Four upright pins join the floating shell of a robotic mower to its chassis. Heights are above the chassis roof.

- A cup guides the pin in a 10.25 mm hole from 22.5 to 25 mm. Below, the cup is bored 14.5 mm, and from 14.5 mm down at least 16.3 mm.
- The pin and shell must be able to rise 10 mm, then stop on the step at 14.5 mm.
- A spring, 11.8 mm inside and 13.4 mm outside, reaches from the cup's ceiling at 22.5 mm down to 4.5 mm and holds the pin down.
- The shell's floor lies from 26 to 29 mm with a 10.6 mm hole. Its weight must pass to the cup's top at 25 mm.
- Two sprung claws on that floor end at 43 mm, with barbs that close to 8.4 mm. The pin is pushed in from below and must then hold 111 N.
- An 8 x 3 mm magnet faces down, 0.5 mm above the roof.
- Side push: 120 N at 27.5 mm, also when raised.
- Wet grass. 40,000 a year.

At 40,000 a year, a stepped pin with a wide foot is best cold headed: turning it would cut most of a 16 mm bar into chips. Stainless 304 stands the wet.

The shank is 10 mm. Raised by 10 mm, with the shell 0.4 mm higher still as it hangs on the shoulder, it takes 120 N at 14.15 mm above the middle of its guide: 1.70 N·m, or 17 MPa.

The foot is a 16 mm flange from 1.5 to 4.5 mm. The spring holds the pin down on its clip, and the flange's top, which seats the spring, meets the cup's step after 10 mm. Underneath, the heading punch forms an 8.1 mm seat, 2 mm deep, which leaves the magnet's face at the 0.5 mm it needs.

A groove from 24.9 to 26 mm takes a 1 mm E-clip. The clip fills the space between cup and shell floor and passes the weight on.

For the claws there is a neck of 8 mm from 38.4 to 43.4 mm. It is turned, so that the shoulder above is square and the barbs can't ride off it under load. The tip tapers to 6 mm and spreads the claws on the way in.

Groove and shoulder are placed so that the claws have room to snap shut. The shell is pressed down onto pins that already stand in their cups, and each pin sinks until its groove's upper face meets the clip. With a groove from 25 to 26.1 mm that would be 0.1 mm, and a shoulder at 43.1 mm would come down to 43 mm, level with the claws' ends. So the groove's 0.1 mm of play lies under the clip: the pin stands at its drawn height, with the magnet's face at 0.5 mm and a rise of 10 mm. The shoulder at 43.4 mm then leaves the barbs 0.4 mm; the shell lifts by that much before it takes the pin along.

The model, in build123d:

```python
"""Post. The shell rests on its clip, and hangs on the square shoulder under its head; its foot carries the sensor's magnet."""

from build123d import *

MAGNET_SEAT = 8.1
CUP_H = 25
POST_D, POST_NECK, POST_FLANGE, POST_FOOT, POST_TOP = 10, 8, 16, (1.5, 4.5), 48
SOCKET_Z = 194
CLAW_H = 14
ROOF_Z = 165


def turned(profile):
    """A profile (r, z), revolved."""
    return Solid.revolve(Face(Wire.make_polygon([(r, 0, z) for r, z in profile])), 360, Axis.Z)


def post_neck():
    """From, to: it takes the claws' barbs, with 0.4 to snap shut under the head."""
    head = SOCKET_Z + CLAW_H - ROOF_Z + 0.4
    return head - 5, head


def post_profile():
    """The groove's play lies under the clip, since the spring draws the pin down."""
    (foot, flange), r = POST_FOOT, POST_D / 2
    seat, (neck, head) = MAGNET_SEAT / 2, post_neck()
    return [(0, foot + 2), (seat, foot + 2), (seat, foot), (POST_FLANGE / 2 - 0.4, foot), (POST_FLANGE / 2, foot + 0.4), (POST_FLANGE / 2, flange), (r, flange),
            (r, CUP_H - 0.1), (4, CUP_H - 0.1), (4, CUP_H + 1), (r, CUP_H + 1), (r, neck), (POST_NECK / 2, neck), (POST_NECK / 2, head), (r, head), (r, head + 1), (3, POST_TOP), (0, POST_TOP)]


with BuildPart() as post:
    add(turned(post_profile()))

result = post.part
```
